While a camera is being rigged on a crane's remote head, its tilt axis has to be locked. A screw-down pin on the tilting cradle does that. It needs something fixed to enter, and that is your part.

It goes between the head's two side plates, 6 thick and 124 apart inside. The pin points along the tilt axis's direction, midway between the plates and 85 above the axis. It ends in a plain point 9.5 across, of which 9 mm reaches past the front of the space you have. The tilt motor's housing, 118 across, sits on the axis just behind. The lock must hold a 40 kg camera set down 150 off the axis. Fifteen a year.

The camera's moment is 40 × 9.81 × 0.15 = 59 N m, which puts 0.69 kN on the pin at 85 mm. That force acts across the head, from one side plate to the other. A bar that spans them takes it along its own length, so it hardly bends.

I saw it from 6061 flat, 25 × 20, to a length of 124. A 9.8 hole through the middle takes the 9.5 point with 0.3 to spare, so the pin finds it easily and the camera can rock by only about 0.2°. The point bears on the hole with 0.69 kN / (9.5 × 9) = 8 MPa.

At 20 high the bar leaves 5 of metal above and below the hole, and stays 16 clear of the motor's housing. Each end has two M4 threads, 13 apart and 15 deep, so the bar can't twist between the plates.

The model, in build123d:

```python
"""Lock bar. Between the head's side plates; the cradle's pin goes into it for rigging and transport.

The origin is the middle of the front face, 85 above the tilt axis. x runs the way the pin points, y is up in the head, and z runs from plate to plate.
"""

from build123d import *

UP = (0, 0, 1)
RIGHT = (1, 0, 0)
SIDES = (-1, 1)
BASE = (Align.CENTER, Align.CENTER, Align.MIN)
LOCK_HOLE = 9.8
HEAD_HALF = 62
LOCK_BAR = (25, 20)
LOCK_BAR_SCREWS = (6, 19)


def holes(points, d, depth, way=UP, sink=0):
    """Holes that start at the points and run along way, countersunk to the diameter sink."""
    with Locations(*[Plane(Vector(p), z_dir=way).location for p in points]):
        Cylinder(d / 2, depth, align=BASE, mode=Mode.SUBTRACT)
        if sink:
            Cone(sink / 2, d / 2, (sink - d) / 2, align=BASE, mode=Mode.SUBTRACT)


with BuildPart() as flat:
    Box(*LOCK_BAR, 2 * HEAD_HALF, align=(Align.MIN, Align.CENTER, Align.CENTER))
    holes([(0, 0, 0)], LOCK_HOLE, LOCK_BAR[0], RIGHT)
    for s in SIDES:
        holes([(x, 0, s * HEAD_HALF) for x in LOCK_BAR_SCREWS], 4, 15, (0, 0, -s))

result = flat.part
```
